- Houses the cable ends at the rear of a robot's base, between the casting and a removable connector plate.
- Datum: the centre of the base's rear face, 104 mm above the floor.
- Base: milled land 424 × 184 round a window 360 × 136; M6 threads at (±198, −56), (±198, 0) and (±198, 56); an earth screw at (150, 78) that must stay reachable. A 2 mm rubber gasket lies between.
- Above the box: a cast boss of the base, 48 mm wide, juts out 25 mm from the rear face, its underside 99 mm above the datum.
- Connector plate: 444 × 196, about 4 kg with its sockets; M5 screws at (±204, ±82) and (0, ±82), on a foam gasket.
- Inside, sockets reach 18 mm behind the plate, and fifteen leads, six of which carry up to 400 V, bend behind them.
- Load: plugs pulled by hand, cables stepped on.
- IP54, indoors.
- 200 a year.

A folded tray suits 200 a year: it is cut by laser from 3 mm mild steel and bent, with no tooling of its own. The open corner slits are filled with sealant after coating.

The tray has the plate's outline, 444 × 196 mm, and so ends 6 mm above the floor. It is 100 mm deep, which leaves about 80 mm behind the sockets for the leads to turn. The tray's top passes only 1 mm under the base's boss. A sand casting can stray by more, so the boss's underside is ground back to 99 mm above the datum wherever it hangs lower.

Only the long walls turn in, as lips 30 mm wide. They carry six M5 rivet nuts, since 3 mm of sheet is thin for threads that are used at every service. The mouth between them is 136 mm high, so a driver goes straight in to the base screws at ±56.

The floor's window matches the base's, with a bay at the top that bares the earth screw. That screw lies behind the upper lip, so it is turned with a ball-end key held about 10° aslant.

The tray lies between two gaskets, and the heads of its screws sit on paint, so these alone don't surely earth it, though leads at up to 400 V run inside. A spot of 14 mm round the floor's hole at (198, 0) is therefore masked from the coating on the inside. A toothed M6 washer lies there under the screw's head and bites into the bare steel. This screw goes in without thread lock, so that its thread, metal on metal, ties the tray to the earthed base.

CAD program (OpenSCAD, mm):

```openscad
// Connector box. A tray, its floor against the base; the long walls turn in to carry the connector plate.
// The origin is the middle of the floor's back, which the squeezed gasket holds 1.6 mm off the base's face; z looks away from the base, and y up.

$fn = 96;
eps = 0.5;

SHEET = 3;
CLEAR = 6.6;  // for M6

BOX_SPOTS = [for (x = [-198, 198], y = [-56, 0, 56]) [x, y]];
BASE_EARTH_SPOT = [150, 78];

BOX_SIZE = [444, 196];
BOX_DEPTH = 100;
BOX_BEND = 3;
BOX_LIP = 30;
BOX_WINDOW = [360, 136];
RIVET_NUT_BODY = 7;
LID_SPOTS = [for (x = [-204, 0, 204], y = [-82, 82]) [x, y]];

u = BOX_SIZE[0] / 2;
v = BOX_SIZE[1] / 2;
t = SHEET;
r = BOX_BEND;
zone = t + r;
lip = v - BOX_LIP;

module card(size, corner) {
    offset(r = corner)
        square([size[0] - 2 * corner, size[1] - 2 * corner], center = true);
}

// A closed section of bent sheet that stands on y = 0
module bent(width, height) {
    translate([0, height / 2])
        difference() {
            card([width, height], zone);
            card([width - 2 * t, height - 2 * t], r);
        }
}

module long_walls() {
    rotate([90, 0, 90])
        linear_extrude(2 * (u - t - 0.5), center = true)
            difference() {
                bent(2 * v, BOX_DEPTH);
                translate([-lip, BOX_DEPTH - t - eps])
                    square([2 * lip, t + 2 * eps]);
            }
}

module short_walls() {
    rotate([90, 0, 0])
        linear_extrude(2 * (v - zone), center = true)
            difference() {
                bent(2 * u, 2 * BOX_DEPTH);
                translate([-u - 1, BOX_DEPTH])
                    square([2 * u + 2, BOX_DEPTH + 1]);
            }
}

module openings() {
    card(BOX_WINDOW, 16);
    translate(BASE_EARTH_SPOT - [24, 8])
        card([64, 30], 6);
}

// The slits and reliefs at its corners are filled with sealant after coating
// Round the hole at (198, 0), a spot of 14 on the floor's inside stays uncoated, for the toothed washer that earths the tray
difference() {
    union() {
        difference() {
            long_walls();
            for (x = [-u, u])  // corner reliefs
                translate([x, 0, 0])
                    cube([2 * zone, 2 * v + 2, 2 * zone], center = true);
        }
        short_walls();
    }
    translate([0, 0, -eps])
        linear_extrude(t + 2 * eps) {
            openings();
            for (spot = BOX_SPOTS)
                translate(spot)
                    circle(d = CLEAR);
        }
    for (spot = LID_SPOTS)
        translate([spot[0], spot[1], BOX_DEPTH - SHEET - 2])
            cylinder(h = SHEET + 2 + eps, d = RIVET_NUT_BODY);
}
```
